The telescopic handle of a hand-pushed cart needs its sliding upper member, which carries the handlebar.

Measured from this part's lower end, with the handle fully down:
- It slides 250 mm up in a tube of 26 mm bore. A clamping collar of 25.6 mm bore grips it from 357 to 373 mm up.
- A fixed 5.5 mm round dog, 348.5 mm up on one side, reaches to 11 mm from the axis. It must keep this part from turning and stop it at full height.
- The handlebar's block has a socket of 25.7 mm bore, 30 mm deep, tilted 25 degrees back. The socket's floor is 35.6 mm behind the axis and 613.6 mm up. An M5 screw enters from the front, 6 mm short of that floor, and presses on the far wall.
- Load: 150 N forward at the bar, 503 mm above the collar at full height.
- Outdoors. 30 a year.

The handlebar's socket sits behind the sliding axis and is tilted, so a single bend in one tube does the work of a welded joint. The bend has a radius of 150 mm, gentle enough for a tube this thick. It leaves 504 mm of straight stem to slide and a 51 mm tail for the socket.

The tube is 25.4 mm with a 3.2 mm wall, in 6061. The wall is set by the keyway: 2 mm deep and 5.7 mm wide, it guides the dog and leaves 1.2 mm beneath. The keyway's lower end meets the dog after 250 mm.

The keyway is on the tube's side, where a forward push causes almost no bending stress. At the collar the push gives 150 x 0.503 = 75 N m. With a section modulus of 1,105 mm³ that is 68 MPa.

The keyway is milled after bending, while the bend keeps the tube from rolling. A 5.2 mm hole through the front wall lets the block's screw reach the back one.

The part in CadQuery (millimetres):

```python
"""Upper tube."""

import math
import cadquery as cq

CROSS_BOLT_S = 78
UPPER_D = 25.4
UPPER_WALL = 3.2
COLLAR_S = 422
UPPER_S, BEND_S, TUBE_BEND_R, TUBE_BEND, TUBE_TAIL = CROSS_BOLT_S + 3, 585, 150, 25, 51
LIFT = 250  # leaves four diameters of the upper tube in the lower
DOG_D = 5.5
DOG_PLAY = 0.2
DOG_Z = 7.5
KEYWAY_DEPTH = 2
KEYWAY_EDGE = 0.6
BLOCK_SOCKET = 30
BLOCK_SET = 24
LOCK_HOLE = 5.2

BLOCK_ON_TUBE = cq.Location((0, TUBE_BEND_R, BEND_S - UPPER_S), (1, 0, 0), -TUBE_BEND) * cq.Location(
    (0, -TUBE_BEND_R, TUBE_TAIL - BLOCK_SOCKET)
)
KEYWAY_W, DOG_ON_TUBE = DOG_D + DOG_PLAY, COLLAR_S + DOG_Z - UPPER_S
KEYWAY_Z = (DOG_ON_TUBE - LIFT + DOG_PLAY / 2, DOG_ON_TUBE + 2)  # middles of its ends; with the handle down it lies inside the lower tube

bend = math.radians(TUBE_BEND)
path = (
    cq.Workplane("YZ")
    .lineTo(0, BEND_S - UPPER_S)
    .tangentArcPoint((TUBE_BEND_R * (1 - math.cos(bend)), TUBE_BEND_R * math.sin(bend)))
    .polarLine(TUBE_TAIL, 90 - TUBE_BEND)
)
tube = cq.Workplane("XY").circle(UPPER_D / 2).circle(UPPER_D / 2 - UPPER_WALL).sweep(path)

# the keyway and its broken edge
keyway_l = KEYWAY_Z[1] - KEYWAY_Z[0] + KEYWAY_W
keyway = (
    cq.Workplane("YZ", origin=(UPPER_D / 2 - KEYWAY_DEPTH, 0, sum(KEYWAY_Z) / 2))
    .slot2D(keyway_l, KEYWAY_W, 90)
    .extrude(KEYWAY_DEPTH)
)
keyway_edge = (
    cq.Workplane("YZ", origin=(UPPER_D / 2 - KEYWAY_EDGE, 0, sum(KEYWAY_Z) / 2))
    .slot2D(keyway_l + 2 * KEYWAY_DEPTH, KEYWAY_W + 2 * KEYWAY_DEPTH, 90)
    .extrude(2 * KEYWAY_DEPTH)
    .faces("<X")
    .edges()
    .chamfer(KEYWAY_DEPTH)
)
tube = tube.cut(keyway).cut(keyway_edge)

lock_hole = (
    cq.Workplane("XZ", origin=(0, -UPPER_D / 2, BLOCK_SET))
    .circle(LOCK_HOLE / 2)
    .extrude(-2 * UPPER_WALL)
)
tube = tube.cut(cq.Workplane(obj=lock_hole.val().moved(BLOCK_ON_TUBE)))

result = tube
```
